Background: the hydraulic valve block of an excavator's plate compactor needs a firm place inside the frame, at the front, where its ports can be reached.

Measured from the middle of the block's footprint, x across and y to the rear:
- The block is 128 × 88 mm and weighs about 2 kg. It stands on top and is held by three M8 screws from below, at (−15, −32), (−15, 32) and (53, 32).
- The frame's side plates have their inner faces at x = ±182.
- A front panel, 12 mm thick and leaning back 30° from upright, stands on the shelf. The inner corner of its lower edge is at y = −50.6. A window in its middle, 190 mm wide and open at the bottom, runs 117 mm up the slope and lets the block's front through.
- Loads are the pull of four hoses and what is left of the machine's vibration.
- It works in mud and rain, and 300 are made a year.

A flat plate between the side plates does the job: 364 × 135 mm, cut from 12 mm S355. It is laser cut, welded in at both ends and painted.

The front edge lies at y = −61, just under the outer corner of the leaning panel. That panel's square-cut edge touches only at its inner corner, and the 6 mm gap in front takes the weld. To the rear the shelf runs 30 mm past the block.

The three screw holes are 9 mm, which gives the M8 screws half a millimetre all round to find the block's threads. They are smaller than the plate is thick, so they are drilled in a jig and not cut by laser.

The part in OpenSCAD (millimetres):

```openscad
// Shelf.

$fn = 96;

PANEL = 12;
M8_HOLE = 9;
FRAME_W = 364;
SHELF_Y = -300;
SHELF_L = 135;
BLOCK_Y = -239;
BLOCK_HOLES = [[-15, -32], [-15, 32], [53, 32]];

eps = 0.01;

difference() {
    translate([-FRAME_W / 2, SHELF_Y - BLOCK_Y, 0])
        cube([FRAME_W, SHELF_L, PANEL]);

    for (p = BLOCK_HOLES)
        translate([p[0], p[1], -eps])
            cylinder(d = M8_HOLE, h = PANEL + 2 * eps);
}
```
